In a robot's shoulder, this lever takes torque from a servo's horn to the arm's hub. The horn sits on the frame and the hub in a removable cover, so the two part whenever the cover comes off. Needed: 100 a year, two a robot. Heights run inward from the bush's inner end.

- Hub: 7.98 mm seat from 0.1 to 6.1, with a notch 3.4 wide, 3.4 from the axis, at mid-length. The lever also keeps the hub in its bush.
- Horn: tapered, 5.3 mm wide at its axis, narrowing 4° a side, 18 long, 1.5 thick, outer face at 12.8. Its axis may lie 1 mm off the hub's.
- Two 3 × 16 steel pins, carried by the lever 13 mm from the axis, straddle the horn with 0.12 mm of room each.
- Torque 0.18 N m.

The force on a pin is small, 0.18/0.013 = 14 N, but the pins' spacing decides how much the arm rattles. So the lever is milled from aluminium, with outline and all three reamed holes in one set-up.

At 13 mm out the horn is 3.5 mm wide. Adding the room and the pins' radius along its 4° flanks puts the holes 6.73 mm apart. They are reamed to 2.98 mm for the press fit.

The lever is 6 mm thick, which fills the hub's seat and grips the pins over 6 mm; the other 10 mm reach past the horn. The outline is a plain slot shape, 26 × 17 mm, that leaves 4.5 mm of metal outside the 8 mm bore. An M3 set screw goes through there into the hub's notch. It locks the lever both round and along the axis, and comes out again for service.

CAD program (build123d, mm):

```python
"""Shoulder lever. Holds the hub in its bush. z = 0 is its inner face, 6.1 from the bush's inner end, and +z points outward, to the bush. Its pins sit at the -x end and reach inward; they slide over the servo's horn from its tip as the cover goes on."""

import math
from build123d import *

HORN_W = 5.3
HORN_TAPER = 4
HUB_CHAMFER = 0.3
LEVER_L = 26
LEVER_W = 17
LEVER_T = 6
LEVER_BORE = 8
PIN_D = 3
PIN_HOLE = 2.98
PIN_R = 13
PIN_PLAY = 0.12
PIN_Y = HORN_W / 2 - PIN_R * math.tan(math.radians(HORN_TAPER)) + (PIN_D / 2 + PIN_PLAY) / math.cos(math.radians(HORN_TAPER))
LEVER_PINS = [(-PIN_R, -PIN_Y), (-PIN_R, PIN_Y)]

with BuildPart() as lever:
    with BuildSketch():
        with Locations(((LEVER_W - LEVER_L) / 2, 0)):
            SlotOverall(LEVER_L, LEVER_W)
    extrude(amount=LEVER_T)
    with Locations((0, 0, LEVER_T)):
        CounterSinkHole(LEVER_BORE / 2, LEVER_BORE / 2 + HUB_CHAMFER, LEVER_T, 90)
        with Locations(*LEVER_PINS):
            CounterSinkHole(PIN_HOLE / 2, PIN_HOLE / 2 + HUB_CHAMFER, LEVER_T, 90)
    with Locations(Plane((LEVER_W / 2, 0, LEVER_T / 2), z_dir=(1, 0, 0))):
        Hole(1.5, LEVER_W / 2)  # M3

result = lever.part
```
